We need the cover that closes a small steering servo's gear room, carries its output and bolts it to a truck's tray. Zero: output axis, at the joint with frame and tray; x toward the motor, z up, mm.

Frame: 23.1×10.9, from x=−5.8; its ribs (0.8 high) span x=−3.42…16.48, y=±4.63. Tray: opening 23.5×11.3; 1.7 screws at x=−8 and 19.5, y=±3.05.

Output: 5.0 journal, pressing with 29 N; wheel 9.36 across, z=2.65 to 6.05. A lug on the wheel, 0.9 high, 30° wide, radii 3.2 to 3.9, points to −x at centre and must stop 95° either way.

Third gear, x=5.85: 9.48 across, z=0.2 to 2.4; 3.7 across to z=6.05; its 1.2 pin ends at z=8.1.

Moving parts sweep everything above z=8.5, except between radii 4.6 and 10.4, free to z=9.2. Four 1.0 screws rise to z=2.83 at x=−4.65 and 16.15, y=±4.3.

Yearly need: 30,000.

One moulding does the work of cover, bearing and bracket. PA6 fills the 0.8 mm walls, which thin to 0.6 mm where they are hollowed beside the wheels.

The journal runs in a 5.06 mm bore, 2.25 mm long thanks to a boss 1 mm high on the roof. That gives 29 / (5 × 2.05) = 2.8 MPa on the length behind the lead-in, low enough for a greased plain bearing. The bushing stays whole all round; the lug runs in a groove outside it, whose ends stop it at 95°.

The pin's end rises above the roof, so a small boss 1.7 mm high covers its blind seat. It stands in the free ring between the moving parts.

Tabs 1.6 mm thick reach 4.2 mm beyond each end, with 2 mm holes for the tray's screws. Corner bosses 2.4 mm across have 0.8 mm pilots, in which the 1 mm screws cut their own thread. The core draws straight down.

The model, in CadQuery:

```python
"""Top case. The origin is on the output axis, 18.5 mm below the joint with frame and tray, which is at DECK_Z."""

import math
import cadquery as cq

CASE_L, CASE_W, CASE_H = 23.1, 10.9, 25.9
LEAD_END = -5.8
MOTOR_END = LEAD_END + CASE_L
CASE_MID = (LEAD_END + MOTOR_END) / 2
CORNER_R, EDGE_R = 0.7, 0.3
WALL = 0.8  # in nylon, which fills a wall this thin
DRAFT = 0.5
LEAD_IN = 0.2
PILOT_PLAY = 0.01
INSIDE_R = 0.3
DECK_Z = 18.5  # upper seam and underside of the tabs
FLOOR_Z = 16.0  # of the well in the frame, which takes the first two wheels
TAB_L, TAB_T = 4.2, 1.6
TAB_HOLE_D, TAB_HOLE_X, TAB_HOLE_Y = 2.0, 27.5, 6.1
TAB_PILOT_D, TAB_SINK_D = 1.4, 2.3
BROW_X, SHELF_X, SHELF_Z, SHELF_END_Z = 8.6, 10.0, 23.8, 23.4
PAD_X, PAD_END_X, PAD_W, PAD_Z, PAD_END_Z, PAD_R = 7.5, 16.4, 9.6, 25.7, 24.1, 0.7
BOSS_D, BOSS_H, BOSS_R = 8.9, 1.0, 0.5
PIN_BOSS_D, PIN_BOSS_H = 2.2, 1.7
SCALLOP_D = 9.7  # room for the wheels in the side walls
CEILING_Z = CASE_H - WALL
SCREW_INSET = 1.15
SCREW_CLEAR_D, SCREW_PILOT_D, SCREW_PILOT_L, SCREW_BOSS_D = 1.1, 0.8, 3.5, 2.4
SCREW_POINTS = [(x, side * (CASE_W / 2 - SCREW_INSET)) for x in (LEAD_END + SCREW_INSET, MOTOR_END - SCREW_INSET) for side in (-1, 1)]
PIN_X = 5.85
PIN_D = 1.2
PIN_L = 12
PIN_Z = 14.6
END_PLAY = 0.1
WHEEL_GAP = 0.25
FACE_1, FACE_2, FACE_3, FACE_4 = 0.8, 1.2, 2.2, 3.4
GEAR_1_Z = FLOOR_Z + 0.2  # undersides
GEAR_2_Z = GEAR_1_Z + FACE_1 + WHEEL_GAP
GEAR_3_Z = GEAR_2_Z + FACE_2 + WHEEL_GAP
GEAR_4_Z = GEAR_3_Z + FACE_3 + WHEEL_GAP
BUSHING_Z = GEAR_4_Z + FACE_4 + END_PLAY  # the top case's thrust face
JOURNAL_D, JOURNAL_PLAY, BUSHING_D = 5.0, 0.06, 6.25
LUG_R1 = 3.9
LUG_H = 0.9
LUG_ANGLE = 30
STOP_ANGLE = 95
SLOPE = math.tan(math.radians(DRAFT))


def polar(radius, angle):
    return radius * math.cos(math.radians(angle)), radius * math.sin(math.radians(angle))


def level(z, x=0):
    return cq.Workplane("XY", origin=(x, 0, z))


def rounded_rect(length, width, radius):
    return cq.Sketch().rect(length, width).vertices().fillet(radius)


def case_outline(z, inset=0.0):
    """The case's plan at a height, drawn in by inset."""
    plan = rounded_rect(CASE_L - 2 * inset, CASE_W - 2 * inset, max(CORNER_R - inset, EDGE_R))
    return level(z, CASE_MID).placeSketch(plan)


def side_profile(points):
    return cq.Workplane("XZ").polyline(points).close()


def cones(points, z, low_r, high_r, height):
    cone = cq.Solid.makeCone(low_r, high_r, height)
    return level(z).pushPoints(points).eachpoint(lambda loc: cone.moved(loc))


def drafted_pins(points, diameter, z_tip, z_root):
    """Round bosses or core pins, of this diameter at the tip, that widen toward the root."""
    root = diameter + 2 * SLOPE * abs(z_root - z_tip)
    low, high = (diameter, root) if z_tip < z_root else (root, diameter)
    return cones(points, min(z_tip, z_root), low / 2, high / 2, abs(z_root - z_tip))


def sector(z, inner, outer, middle, half_angle):
    """Part of a ring about the Z axis."""
    start, end = middle - half_angle, middle + half_angle
    return (
        level(z)
        .moveTo(*polar(outer, start))
        .threePointArc(polar(outer, middle), polar(outer, end))
        .lineTo(*polar(inner, end))
        .threePointArc(polar(inner, middle), polar(inner, start))
        .close()
    )


shelf_fall = (SHELF_Z - SHELF_END_Z) / (MOTOR_END - SHELF_X)
pad_fall = (PAD_Z - PAD_END_Z) / (PAD_END_X - PAD_X)
beyond = MOTOR_END + 1


def over_roof(inset):
    shift = inset / 2
    return side_profile([
        (BROW_X - shift, CASE_H - inset),
        (SHELF_X - shift, SHELF_Z - inset),
        (beyond, SHELF_END_Z - shelf_fall - inset),
        (beyond, CASE_H + 1),
        (BROW_X - shift, CASE_H + 1),
    ]).extrude(CASE_W, both=True)


def pad(inset):
    plan = rounded_rect(PAD_END_X - PAD_X - 2 * inset, PAD_W - 2 * inset, 1.0)
    over_pad = side_profile([
        (PAD_X - 1, PAD_Z + pad_fall - inset),
        (PAD_END_X + 1, PAD_END_Z - pad_fall - inset),
        (PAD_END_X + 1, CASE_H + 2),
        (PAD_X - 1, CASE_H + 2),
    ]).extrude(CASE_W, both=True)
    return (
        level(SHELF_END_Z - 0.5 - inset, (PAD_X + PAD_END_X) / 2)
        .placeSketch(plan)
        .extrude(4, taper=5)
        .cut(over_pad)
        .faces(">Z")
        .edges()
        .fillet(max(PAD_R - inset, INSIDE_R))
    )


room = (
    case_outline(DECK_Z, WALL)
    .extrude(CEILING_Z - DECK_Z, taper=DRAFT)
    .union(drafted_pins([(0, 0)], SCALLOP_D - 2 * SLOPE * (CEILING_Z - DECK_Z), CEILING_Z, DECK_Z))
    .union(drafted_pins([(PIN_X, 0)], SCALLOP_D - 2 * SLOPE * (GEAR_4_Z - DECK_Z), GEAR_4_Z, DECK_Z))
    .cut(over_roof(WALL))
    .union(pad(WALL))
    .cut(drafted_pins(SCREW_POINTS, SCREW_BOSS_D, DECK_Z, CASE_H))
)

tabs = (
    level(DECK_Z, CASE_MID)
    .placeSketch(rounded_rect(CASE_L + 2 * TAB_L, CASE_W, CORNER_R))
    .extrude(TAB_T, taper=DRAFT)
    .faces(">Z")
    .edges()
    .fillet(EDGE_R)
)


def is_roof_edge(e):
    """Edges round the roof and the shelf, but not the inside corner between them."""
    center = e.Center()
    return e.BoundingBox().zmin > SHELF_END_Z - 0.1 and (
        center.x < BROW_X + 0.1 or abs(center.y) > 1 or center.x > PAD_END_X
    )


case = (
    case_outline(DECK_Z)
    .extrude(CASE_H - DECK_Z, taper=DRAFT)
    .cut(over_roof(0))
    .edges()
    .filter(is_roof_edge)
    .fillet(EDGE_R)
    .union(pad(0))
    .union(tabs)
    .union(level(CASE_H).circle(BOSS_D / 2).extrude(BOSS_H))
    .faces(">Z")
    .edges()
    .fillet(BOSS_R)
    .union(level(CASE_H, PIN_X).circle(PIN_BOSS_D / 2).extrude(PIN_BOSS_H))
    .faces(">Z")
    .edges()
    .fillet(EDGE_R)
    .cut(room)
)

# Output bushing, whole all round; outside it the lug runs in a groove, whose ends are the stops
bore_r, groove_r = (JOURNAL_D + JOURNAL_PLAY) / 2, LUG_R1 + END_PLAY
seat_w = PIN_D + 2 * WALL
bushing = (
    level(BUSHING_Z)
    .circle(groove_r)
    .extrude(CEILING_Z - BUSHING_Z)
    .union(level(BUSHING_Z, PIN_X / 2).slot2D(PIN_X + seat_w, seat_w).extrude(CEILING_Z - BUSHING_Z))  # ties the gear pin's seat to it
)
case = (
    case.union(bushing)
    .cut(sector(BUSHING_Z, BUSHING_D / 2, groove_r, 180, STOP_ANGLE + LUG_ANGLE / 2).extrude(LUG_H))
    .cut(level(BUSHING_Z).circle(bore_r).extrude(CASE_H + BOSS_H - BUSHING_Z))
    .cut(cones([(0, 0)], BUSHING_Z, bore_r + LEAD_IN / 2, bore_r, LEAD_IN))
)

# Seat of the gear pin and pilots of the case screws
case = (
    case.cut(level(BUSHING_Z, PIN_X).circle((PIN_D + PILOT_PLAY) / 2).extrude(PIN_Z + PIN_L + 0.1 - BUSHING_Z))
    .cut(cones([(PIN_X, 0)], BUSHING_Z, PIN_D / 2 + LEAD_IN, PIN_D / 2, LEAD_IN))
    .cut(level(DECK_Z).pushPoints(SCREW_POINTS).circle(SCREW_PILOT_D / 2).extrude(SCREW_PILOT_L))
    .cut(cones(SCREW_POINTS, DECK_Z, SCREW_CLEAR_D / 2, SCREW_PILOT_D / 2, LEAD_IN))
)

case = (
    case.copyWorkplane(level(DECK_Z + TAB_T, CASE_MID))
    .rarray(TAB_HOLE_X, TAB_HOLE_Y, 2, 2)
    .hole(TAB_HOLE_D, TAB_T)
    .rarray(TAB_HOLE_X, 1, 2, 1)
    .cskHole(TAB_PILOT_D, TAB_SINK_D, 90, TAB_T)
)

result = case
```
